Two of these parts, 28 mm either side of a pump's axis, hold an end plate 226 mm behind the motor flange. A rod screwed into that plate pulls it away from the flange with 1.1 kN and twists it with 1.7 N m as it is tightened. At the flange an M5 stud stands 9 mm proud; at the plate, 8 mm thick, an M5 × 16 screw comes through. The motor and gearhead between them are 42 mm across, and a battery slides past outside a radius of 34 mm. The place is dry, and 200 are needed a year.

Each bar takes half the pull, 550 N, and a side force of 1.7 N m / 56 mm = 30 N from the twist. A plain 10 mm bar of 6061-T6 clears the gearhead by 2 mm and ends at 33 mm radius, inside the battery's opening.

With both ends held, the side force bends it with 3.4 N m, less than 50 MPa even at the flats. The pull adds 11 MPa there.

The bar is cut and faced to 226 mm, since the pair's equal length keeps the plate square. Both ends are tapped M5, 11 mm deep, enough for the stud's 9 mm and the screw's 8 mm. Two flats, 8 mm apart and 8 mm long, let a spanner hold the bar at the plate end while the screw is tightened. The stock diameter stays as bought.

The model, in FreeCAD:

```python
"""Tie bar."""

import math
import FreeCAD as App
import Part
from FreeCAD import Vector

COARSE = {2: 0.4, 2.5: 0.45, 3: 0.5, 4: 0.7, 5: 0.8, 6: 1, 8: 1.25, 10: 1.5}
DRILL_POINT = 0.3


def core(d, depth):
    """Diameter and depth of the drilled hole under a blind thread."""
    pitch = COARSE[d]
    return d - pitch, depth + 3 * pitch


def tapped(d, mouth, end):
    way = Vector(0, 0, math.copysign(1, end - mouth))
    start = Vector(0, 0, mouth)
    depth = abs(end - mouth)
    core_d, core_depth = core(d, depth)
    thread = Part.makeCylinder(d / 2, depth, start, way)
    drilled = Part.makeCylinder(core_d / 2, core_depth, start, way)
    tip = Part.makeCone(core_d / 2, 0, DRILL_POINT * core_d, start + way * core_depth, way)
    return thread.multiFuse([drilled, tip]).removeSplitter()


def bar(d, length, edge=0.5):
    rod = Part.makeCylinder(d / 2, length)
    return rod.makeChamfer(edge, [e for e in rod.Edges if isinstance(e.Curve, Part.Circle)])


def spanner_flats(across, z0, z1):
    return [
        Part.makeBox(2 * across, across / 2, z1 - z0, Vector(-across, y, z0))
        for y in (across / 2, -across)
    ]


S_THRUST = 82
ROD_FLATS = 8
BELL = 70
FLANGE = 6
S_FLANGE = S_THRUST + BELL
S_GEARHEAD = S_FLANGE + FLANGE
S_TIE_PLATE = 384
TIE_BAR = S_TIE_PLATE - S_GEARHEAD
TIE_BAR_TAPS = [tapped(5, 0, 11), tapped(5, TIE_BAR, TIE_BAR - 11)]

part = bar(10, TIE_BAR)
for cutter in spanner_flats(8, TIE_BAR - ROD_FLATS, TIE_BAR) + TIE_BAR_TAPS:
    part = part.cut(cutter)

result = part.removeSplitter()
Part.show(result)
```
